A latch hook on a rack rail turns on this part, which also carries the latch's torsion spring.

- Supports: two horizontal sheet flanges, 1.2 mm thick with 4.2 mm holes. They measure 40 mm over their outer faces at the rail's front end and 39.6 mm at the rear; the same part must serve both.
- Hook: two blades with 4.2 mm holes, 9 to 10.5 mm above and below mid-height.
- Spring: coil with a 4.6 mm bore, threaded on during assembly.
- The rack unit leaves 1.8 mm above and below the front flanges.
- Load: 200 N across the axis, shared by the blades; one blade may have to take it all.
- It must not come out in service.
- 100,000 a year, for dry indoor air.

The holes and the coil call for a 4 mm pin. Each blade brings 100 N at 9.65 mm from its flange, so the bending stress is 100 × 9.65/6.28 = 154 MPa. If one blade takes all 200 N, the flange next to it holds 200 × 29.15/38.8 = 150 N, and the stress is 150 × 9.65/6.28 = 230 MPa. Cold-headed C10C, which yields at some 300 MPa, carries either.

A head 6 mm across and 1.2 high rests on one flange. The other end is spun over to 5.6 mm, which keeps the pin in without a clip. Both ends stay inside the 1.8 mm that the unit allows.

I set 40 mm between head and spun end. That fits the front flanges, and at the rear it leaves 0.4 mm of end float, which does the hinge no harm. One pin then serves all four latches of a kit. It is zinc plated before assembly.

CAD program (FreeCAD, mm):

```python
"""Pivot pin, with its end spun over. z = 0 lies under the head, 20 mm above mid-height at the front."""

import FreeCAD as App
import Part
from FreeCAD import Vector

HEIGHT = 40
PIN_D = 4
PIN_HEAD = 6
PIN_HEAD_H = 1.2
PIN_SPUN = 5.6


def headed_end(d, across, height):
    return [(0, height), (across / 2 - 0.4, height), (across / 2, height - 0.4), (across / 2, 0), (d / 2, 0)]


def set_end(d, across, z):
    return [(d / 2, z), (across / 2, z), (across / 2, z - 0.5), (d / 2, z - 1), (0, z - 1)]


profile = headed_end(PIN_D, PIN_HEAD, PIN_HEAD_H) + set_end(PIN_D, PIN_SPUN, -HEIGHT)

points = [Vector(x, 0, z) for x, z in profile]
face = Part.Face(Part.makePolygon(points + [points[0]]))
result = face.revolve(Vector(0, 0, 0), Vector(0, 0, 1), 360)
Part.show(result)
```
